A column's outer side has a service opening, and the machine's hand-held pendant needs a place to hang just below it. One part should serve both. We build 400 a year.

Datum: bench level, below the middle of the column's outer face; x outward, y rearward. The column is 120 deep (y = ±60) and 28 thick, and ends at z = 494, where its outer edge has a 2 x 2 chamfer. Its top is open and must be closed flush with the neighbouring beam at z = 496. The opening is 80 wide, from z = 376 to 486. M3 threads lie at y = ±50, z = 396 and 477, and the screw heads must not stand out.

The pendant weighs 0.45 kg. It hangs by a bar 8 high and 11 thick, over an opening 48 wide, and the bar's underside should rest at z = 374. The bar lies at x = 5 to 16. Someone may lean on the hook with 150 N. Hands touch all edges.

A single bent sheet can be cover, lid and hook. I take 2 mm DC01 steel, since the hook sets the thickness. It is 36 wide, so its section modulus is 36 x 2² / 6 = 24 mm³. With 150 N at the lip's outer edge, 19 from the upright's middle, the stress is 119 MPa. The softest DC01 yields at 140 MPa, so the hook bears such a lean without bending for good; the pendant alone gives about 2 MPa. A hook 30 wide would reach 143 MPa and be 2% too weak. At 36 it still passes through the pendant's 48 opening, with 12 to spare.

The hook's floor lies at z = 374, with 16 clear between cover and lip for the 11 mm bar. The lip rises 8, as high as the bar, so the pendant must be lifted to come off.

The upright starts level with the opening's lower edge. The top folds over the column as a lid, 28 deep, flush at z = 496. Four countersinks hide the M3 heads.

The brake forms lip, hook and lid in that order. Tumbling rounds the edges before powder coating. It would only dull the lip's two upper corners, which stick out where hands reach, so they are cut to a radius of 5 in the blank.

The part in FreeCAD (millimetres):

```python
"""Hook cover."""

import math
import FreeCAD as App
import Part
from FreeCAD import Vector

WIDTH, DEPTH = 400, 500
SIDE = WIDTH / 2
REAR = DEPTH / 2
SHELL = 2
RELIEF = 1  # the lid widens to its full width this far past its bend
COLUMN_IN, COLUMN_OUT = 170, SIDE - SHELL
BRIDGE_FRONT, BRIDGE_REAR, BRIDGE_TOP = 128, REAR - SHELL, 496
BRIDGE_Y = (BRIDGE_FRONT + BRIDGE_REAR) / 2
COLUMN_TOP = BRIDGE_TOP - SHELL
COLUMN_SCREWS_Y = (138, 238)
CAP_LOW, CAP_R, CAP_SCREWS_Z = 376, 5, (396, 477)  # the column covers
HOOK_Y, HOOK_W, HOOK_LOW, HOOK_OUT, HOOK_H = 188, 36, CAP_LOW - 2 * SHELL, 20, 10
CLEAR = {3: 3.4}  # ISO 273, medium
HEADS = {"Flush": {3: 6.72}}  # diameter

UP = Vector(0, 0, 1)
DOWN = Vector(0, 0, -1)
RIGHT = Vector(1, 0, 0)
LEFT = Vector(-1, 0, 0)


def block(xs, ys, zs):
    return Part.makeBox(xs[1] - xs[0], ys[1] - ys[0], zs[1] - zs[0], Vector(xs[0], ys[0], zs[0]))


def about(size):
    return -size / 2, size / 2


def for_flush(point, way, m, depth):
    d, mouth = CLEAR[m], HEADS["Flush"][m]
    sink = (mouth - d) / 2
    hole = Part.makeCylinder(d / 2, depth, point - way * depth, way)
    return hole.fuse(Part.makeCone(d / 2, mouth / 2, sink, point - way * sink, way))


def flange(start, end, out, up, reach, t):
    """A bend and the leg after it. It begins on the line from start to end on the sheet's inner face, which runs on toward out, and folds toward up."""
    r, s = t, math.sqrt(0.5)

    def at(u, v):
        return start + out * u + up * v

    inner = Part.Arc(at(0, 0), at(r * s, r - r * s), at(r, r)).toShape()
    leg = Part.makePolygon([at(r, r), at(r, r + reach), at(r + t, r + reach), at(r + t, r)])
    outer = Part.Arc(at(r + t, r), at((r + t) * s, r - (r + t) * s), at(0, -t)).toShape()
    close = Part.makeLine(at(0, -t), at(0, 0))
    section = Part.Face(Part.Wire([inner] + leg.Edges + [outer, close]))
    return section.extrude(end - start)


half, top = (BRIDGE_REAR - BRIDGE_FRONT) / 2, BRIDGE_TOP - 2 * SHELL

plate = block((0, SHELL), (-half, half), (CAP_LOW, top))
plate = plate.makeFillet(CAP_R, [e for e in plate.Edges if abs(e.Length - SHELL) < 1e-6])

lid_bend = flange(Vector(0, CAP_R - half, top), Vector(0, half - CAP_R, top), UP, LEFT, COLUMN_OUT - COLUMN_IN - SHELL, SHELL)
lid = block((COLUMN_IN - COLUMN_OUT, -SHELL - RELIEF), (-half, half), (COLUMN_TOP, BRIDGE_TOP))  # the lid is as wide as the column

ys = [HOOK_Y - BRIDGE_Y + y for y in about(HOOK_W)]
hook = flange(*[Vector(SHELL, y, CAP_LOW) for y in ys], DOWN, RIGHT, HOOK_OUT - 4 * SHELL, SHELL)
lip = flange(*[Vector(HOOK_OUT - 2 * SHELL, y, HOOK_LOW + SHELL) for y in ys], RIGHT, UP, HOOK_H - 2 * SHELL, SHELL)

part = plate.multiFuse([lid_bend, lid, hook, lip]).removeSplitter()
for y in COLUMN_SCREWS_Y:
    for z in CAP_SCREWS_Z:
        part = part.cut(for_flush(Vector(SHELL, y - BRIDGE_Y, z), RIGHT, 3, SHELL))

# the lip's upper corners, where hands reach
corners = [e for e in part.Edges if abs(e.CenterOfMass.x - (HOOK_OUT - SHELL / 2)) < 0.01]
part = part.makeFillet(CAP_R, corners)

result = part
Part.show(result)
```
